An M8 bolt fixes a hand truck's pivot plate to an aluminium rail, with a nylon filler inside the rail. Nylon would creep under the bolt, so a separate piece must carry the squeeze past it.

The piece stands on the rail's 6061-T6 floor, around an 8.4 mm hole. A lock nut, 13 mm across flats, bears on its other end, 12 mm above that floor. It is dropped in through the nut's own hexagon pocket, which is 13.2 mm across flats. The bolt is tightened to 22 Nm, which gives about 14 kN, and must keep that load through years of reversing pulls on the handle. Damp reaches it. There are four to a truck, 80,000 a year.

The job is pure compression, so a plain length of steel tube will do: sawn to 12 mm, tumbled to take off the burrs and zinc plated against damp.

The pocket limits the outside to 13.2 mm. Stock tube of 12.7 x 2.1 mm passes it, and its 8.5 mm bore clears the bolt. The section is π × 10.6 × 2.1 = 70 mm², so 14 kN gives 200 MPa. Mild steel S235 carries that, but with only about 15 % in hand, and the aluminium under it is also well loaded. So the torque must be kept to 22 Nm. The wall uses most of the room between bolt and pocket, so a thicker one could gain little.

The model, in OpenSCAD:

```openscad
// Plate bush.

$fn = 96;

RAIL_X = 152.5;
RAIL_W = 25;
WEB_BACK = 7;
BLOCK_PROUD = 5;
BLOCK_FLOOR = 11;
PLATE_BUSH = [12.7, 2.1];
BLOCK_X = RAIL_X - RAIL_W - BLOCK_PROUD;
BLOCK_H = RAIL_X - WEB_BACK - BLOCK_X;

module tube(d, wall, length) {
    linear_extrude(height = length, center = true)
        difference() {
            circle(d = d);
            circle(r = d / 2 - wall);
        }
}

tube(PLATE_BUSH[0], PLATE_BUSH[1], BLOCK_H - BLOCK_FLOOR);
```
